A spray arm swings on a pneumatic rotary table at the back of a wet bench. This part seats that rotary table on the bench's deck, a welded 10 mm polypropylene sheet that is rinsed daily and splashed with dilute ammonia, peroxide and acid.

Take the swing axis and the deck's top as datum. The rotary table's body is 117 x 65 mm, long side across the bench, and it is 54 mm high. Its output face must lie 69 mm above the deck. Two M6 screws, 44 mm to left and right of the axis, come down through the body and stick out 12 mm below it. They must not pierce the deck. An 8 mm fluid tube runs down the axis through a 14 mm hole in the deck.

Hose and tube fittings on the deck leave 55 mm free in front of the axis, 42 mm behind it and 100 mm to each side.

The drive gives 1.8 N m, and the arm, with 0.15 kg allowed at its nozzle, tips the seat by about 1.2 N m. Make 20 a year.

The deck alone is too thin to hold the screws, and a hole through it would leak. So a block of the deck's own material goes between, routed from 15 mm PP sheet. PP can be welded to the deck all round, and the dilute chemicals don't harm it.

The thickness follows from the height asked for: 69 - 54 = 15 mm. It takes the whole 12 mm of M6 screw and ends 3 mm before the deck. The threads are cut straight into the plastic, which is enough here: the drive's torque puts 1.8/0.088 = 20 N sideways on each screw, and the arm, tipping the body over its long edge, pulls the pair up with 1.2/0.0325 = 37 N at most.

At 130 x 80 mm the pad shows a border of 6.5 to 7.5 mm round the rotary table, and its rear edge stays 2 mm short of the tube fitting's space. The corners have a 4 mm radius. A 14 mm hole in the middle continues the deck's and leaves the tube 3 mm all round.

The model, in CadQuery:

```python
"""Arm pad."""

import cadquery as cq

CORNER = 4  # radius of the pad's outside corners
ARM_PAD = (130, 80, 15)
ROTARY_FEET = 88
ROTARY_BORE = 10

result = (
    cq.Workplane("XY")
    .box(*ARM_PAD, centered=(True, True, False))
    .edges("|Z")
    .fillet(CORNER)
    .faces(">Z")
    .workplane(origin=(0, 0, 0))
    .pushPoints([(-ROTARY_FEET / 2, 0), (ROTARY_FEET / 2, 0)])
    .hole(6)
    .faces(">Z")
    .workplane(origin=(0, 0, 0))
    .hole(ROTARY_BORE + 4)
)
```
